On a cargo quadcopter's frame, this part joins a side beam, an end cross beam and an arm's root block across their flush top faces, at each of four corners (480 a year). From the craft's centre, x to the side and y to the end, the M6 threads lie at (182, 105), (182, 135), (85, 222), (115, 222), (232.6, 194.5), (194.5, 232.6), (211.4, 173.2) and (173.2, 211.4), an antenna's M6 thread at (202.9, 202.9), and 6 mm holes for slotted spring pins at (182, 93), (73, 222), (222, 183.8) and (183.8, 222). At full thrust the arm pushes its block inward along the diagonal with 6.4 kN, outdoors, while a battery with its corner at (133.5, 203.5), rounded to 6 mm, must lift past with 5 mm to spare.

The load lies in the plane of the joint, so a flat plate carries it directly. I laser-cut it from 4 mm 6061-T6. The beams' pins are the hardest pressed: each beam takes 6.4 × cos 45° = 4.53 kN along its length, and has one pin to the block's two. If that pin took it all, it would bear on the plate with 4530 / (6 × 4) = 189 MPa, which 6061 stands; at 2 mm it would be 378 MPa, past its yield of about 240.

The screw holes are 6.6 mm, so the screws clamp but don't locate. The four pin holes are drilled to 6 mm in a jig after cutting, because they set the frame's geometry and take the shear.

The outline follows the three members, and its inner edge is cut back round the battery's corner. All corners have a 3 mm radius. The plate is the same from both faces, so one shape, turned over, serves left and right, front and rear. Where no antenna stands, a short screw fills its hole.

The model, in FreeCAD:

```python
"""Top gusset."""

import math
import FreeCAD as App
import Part
from FreeCAD import Vector

CLEAR = {3: 3.4, 4: 4.5, 5: 5.5, 6: 6.6, 8: 8.5}
FRAME_HALF_W = 194
BEAM_T = 24
BEAM_SCREWS = (105, 135)
CROSS_Y = 222
CROSS_SCREWS = (85, 115)
GUSSET_T = 4
GUSSET_OUTLINE = ((194, 82), (194, 147), (245, 196), (196, 245), (185, 234), (62, 234), (62, 210), (131, 210), (141, 200), (141, 150), (170, 82))
BLOCK_R = 312
BLOCK_SCREWS = [(x, y) for x in (-10, -40) for y in (-27, 27)]
DOWEL_D = 6
BEAM_DOWEL, CROSS_DOWEL, BLOCK_DOWELS = 93, 73, ((-25, -27), (-25, 27))  # with the screws they take the arm's moment in shear
ANTENNA_X = -25


def sin(degrees):
    return math.sin(math.radians(degrees))


def cos(degrees):
    return math.cos(math.radians(degrees))


def drills(holes, d):
    """The room that those holes take."""
    return [Part.makeCylinder(d / 2, GUSSET_T, Vector(x, y, -GUSSET_T / 2)) for x, y in holes]


def on_diagonal(x, y=0):
    return (BLOCK_R + x - y) * cos(45), (BLOCK_R + x + y) * sin(45)


GUSSET_SCREWS = [*((FRAME_HALF_W - BEAM_T / 2, y) for y in BEAM_SCREWS), *((x, CROSS_Y) for x in CROSS_SCREWS), *(on_diagonal(*p) for p in BLOCK_SCREWS)]
GUSSET_DOWELS = [(FRAME_HALF_W - BEAM_T / 2, BEAM_DOWEL), (CROSS_DOWEL, CROSS_Y), *(on_diagonal(*p) for p in BLOCK_DOWELS)]


def gusset_blank(holes):
    points = [Vector(x, y, -GUSSET_T / 2) for x, y in GUSSET_OUTLINE]
    outline = Part.makePolygon(points + points[:1])
    plate = Part.Face(outline).extrude(Vector(0, 0, GUSSET_T))
    corners = [e for e in plate.Edges if abs(e.CenterOfMass.z) < 0.01]
    plate = plate.makeFillet(3, corners)
    return plate.cut(drills([*holes, on_diagonal(ANTENNA_X)], CLEAR[6]))


holes = GUSSET_SCREWS

plate = gusset_blank(holes)
result = plate.cut(drills(GUSSET_DOWELS, DOWEL_D))
Part.show(result)
```
